On a scrubbing robot the brush deck hangs on four parallel links, two a side, and this piece joins them to the deck. It stands on the deck's flat 4 mm stainless top, which is the datum. The links turn on 8 mm shoulder screws with M6 threads, whose shoulders seat on faces 46 mm either side of the middle, 28 and 70 mm above the deck. If the brushes snag, the drive pushes with 530 N at floor level; each lower screw then sees 830 N and each upper one 560 N the other way, both fore and aft. A spring leaves 25 mm of room ahead of the screws' line and an actuator's clevis 22 mm behind it. The chassis comes down to 85 mm above the deck. The place is wet with detergent. We need 1,000 a year.

The four screw faces are parallel and share one foot, which is a U. I bend it from 4 mm stainless 304, the same metal as the deck, so that it welds without a coating to repair.

The U is 92 mm wide outside, which puts its faces at ±46. It is 32 mm long, so 16 mm lie on each side of the screws' line, clear of spring and clevis. At 81 mm high it passes under the chassis with 4 mm left.

In a snag, the worst bending in a side is at the lower hole: 560 N × 42 mm = 23.5 N m. On a section 32 × 4 mm less the hole that is about 35 MPa, so thicker sheet would bring nothing.

The M6 holes are both drilled and tapped after bending, because a bend's scatter would otherwise put the left and right holes out of line. Corners of 10 mm radius finish the top.

The model, in OpenSCAD:

```openscad
// Deck bracket.

$fn = 96;

PLATE = 4;
BEND_R = 5;
DECK_Z = 96;
DECK_LIFT = 40;
LINK_Z = [108, 150];
LINK_Y = 46;

pins = [for (z = LINK_Z) z + DECK_LIFT / 2 - DECK_Z - PLATE];
length = 32;
height = pins[1] + 11;
corner_r = 10;
pin_r = 3;
eps = 0.01;

// A block's section from z = 0 to height, with its two lower corners rounded.
module trough(width, height, r) {
    hull() {
        for (s = [-1, 1])
            translate([s * (width / 2 - r), r])
                circle(r);
        translate([-width / 2, r])
            square([width, height - r]);
    }
}

// A U of sheet along x, with its web on z = 0.
module channel(length, width, height, t) {
    rotate([90, 0, 90])
        linear_extrude(length, center = true)
            difference() {
                trough(width, height, BEND_R + t);
                translate([0, t])
                    trough(width - 2 * t, height - t + eps, BEND_R);
            }
}

// The outline seen along y, with the pin holes.
module side_outline() {
    difference() {
        hull() {
            translate([-length / 2, -1])
                square([length, 1]);
            for (s = [-1, 1])
                translate([s * (length / 2 - corner_r), height - corner_r])
                    circle(corner_r);
        }
        for (z = pins)
            translate([0, z])
                circle(pin_r);
    }
}

module deck_bracket() {
    intersection() {
        channel(length + 2 * eps, 2 * LINK_Y, height + eps, PLATE);
        rotate([90, 0, 0])
            linear_extrude(2 * (LINK_Y + eps), center = true)
                side_outline();
    }
}

deck_bracket();
```
